An upright exhaust can for a small two-stroke engine, made of 6061 tube 57.15 mm outside with a 1.2 mm wall, needs its upper end closed against hot gas. Above it hangs a wire-mesh steady with an M6 stud 10 mm long, whose flat underside, 22 mm across, lies 19 mm above the can's rim on the same axis; through it this end also holds the muffler, well under 1 kg, against the engine's shaking. Each engine has two such cans, which makes 300 ends a year.

The end must seal to thin tube and reach a stud 19 mm up. One turned piece does both; a pressed cap would need a tool and a welded-on boss.

It is 6061-T6 like the can, so the two weld as one alloy. A spigot 6 mm deep and 54.55 mm across enters the 54.75 mm bore and centres the end for welding, and the outside is flush with the can.

The crown is dished, rises 9 mm and is 2 mm thick in the middle, which is stiffer than a flat disc of that thickness. From it a 20 mm boss rises to 19 mm, where the steady seats. Its M6 hole is blind, because a plain thread does not seal and a hole right through would let the gas out along the stud. It is 10.8 mm deep for the 10 mm stud, which leaves a floor of 1.2 mm, as thick as the can's wall. The 1.5 mm point of a 5 mm drill would pierce that floor, so the hole is milled flat at the bottom, and its thread is milled too, 10 mm deep.

The metal's temperature in service has to be measured, as this alloy softens when hot.

CAD program (CadQuery, mm):

```python
"""Muffler top."""

import cadquery as cq

PILLAR_L = 33
CASE_TOP = 50
CAN_D = 57.15
CAN_WALL = 1.2
CAN_ZS = (-75, -40, 44)
CAP_RISE, CAP_SPIGOT, CAP_WALL, CAN_BOSS_D, STEADY = 9, 6, 2, 20, (22, 20)
CAN_TOP = CASE_TOP + PILLAR_L - STEADY[1]


def half_section(points, plane="XZ"):
    """The outline that a round piece is revolved from: (radius, z) on XZ, or (x, radius) on XY."""
    return cq.Workplane(plane).polyline(points).close()


def can_end(crown):
    """A dished end with a spigot that enters the can below z = 0; crown closes its outline along the axis."""
    r, s = CAN_D / 2, CAN_D / 2 - CAN_WALL - 0.1
    return half_section([
        (s - 1.5, -CAP_SPIGOT), (s, -CAP_SPIGOT), (s, 0), (r, 0), (r, 3), (r - 2, 6.5), (r - 7, CAP_RISE),
        *crown,
        (r - 8, CAP_RISE - CAP_WALL), (s - 1.5, 3),
    ]).revolve(360, (0, 0, 0), (0, 1, 0))


def make_muffler_top():
    """Its M6 hole is blind, so that no gas passes along the stud; the floor is as thick as the can's wall."""
    top, under = CAN_TOP - CAN_ZS[2], CAP_RISE - CAP_WALL
    return can_end([
        (CAN_BOSS_D / 2, CAP_RISE), (CAN_BOSS_D / 2, top), (3, top),
        (3, under + CAN_WALL), (0, under + CAN_WALL), (0, under),
    ])


result = make_muffler_top()
```
